An automatic assembly machine stands on a welded cabinet, 750 × 700 mm outside, that needs a floor. From the cabinet's centre, 50 mm square legs stand at x ±350 and y ±325. Between them run 40 mm square rails, flush with the outside, and the floor lies on top of these. Side skins and lift-off panels close the cabinet and have 20 mm flanges turned inward, which must stay free. The floor carries a shelf with bins, 75 N in all with 3 kg of steel caps, and steadies the feet of two 60 × 6 mm uprights at x ±325, which the frame also holds at the top. It is indoors, with some oil. Forty are needed a year.

The floor has to close the frame without getting in the way of the flanges. I make it 708 × 658 mm, so it laps each rail by 19 mm and ends 1 mm behind the 20 mm flanges.

Each corner is notched for a leg with 1 mm of room, which takes up the frame's welding error.

It is 2 mm DC01 sheet, cut by laser in one pass with no folds, welded to the rails and coated with the frame. The welds go underneath, along the rails' inner edges, as a bead on the floor's outer edge would fill the 1 mm left to the flanges. Treated as a hinged plate with the whole load in the middle, it sags 0.0124 × 75 × 620²/150 000 = 2.4 mm. That does no harm under a shelf. The uprights are also held at the top, so they don't depend on the floor's stiffness.

CAD program (CadQuery, mm):

```python
"""Cabinet floor."""

import cadquery as cq

WIDTH, DEPTH = 750, 700
LEG = 50
TUBE = 40
TUBE_R = 4
LEG_X, LEG_Y = (WIDTH - LEG) / 2, (DEPTH - LEG) / 2
FLOOR_T, FLOOR_LAP = 2, 19


def make_cabinet_floor():
    legs = (
        cq.Workplane("XY")
        .rarray(2 * LEG_X, 2 * LEG_Y, 2, 2)
        .rect(LEG + 2, LEG + 2)
        .extrude(FLOOR_T)
        .edges("|Z")
        .fillet(TUBE_R)
    )
    return (
        cq.Workplane("XY")
        .rect(WIDTH - 2 * (TUBE - FLOOR_LAP), DEPTH - 2 * (TUBE - FLOOR_LAP))
        .extrude(FLOOR_T)
        .cut(legs)
    )


result = make_cabinet_floor()
```
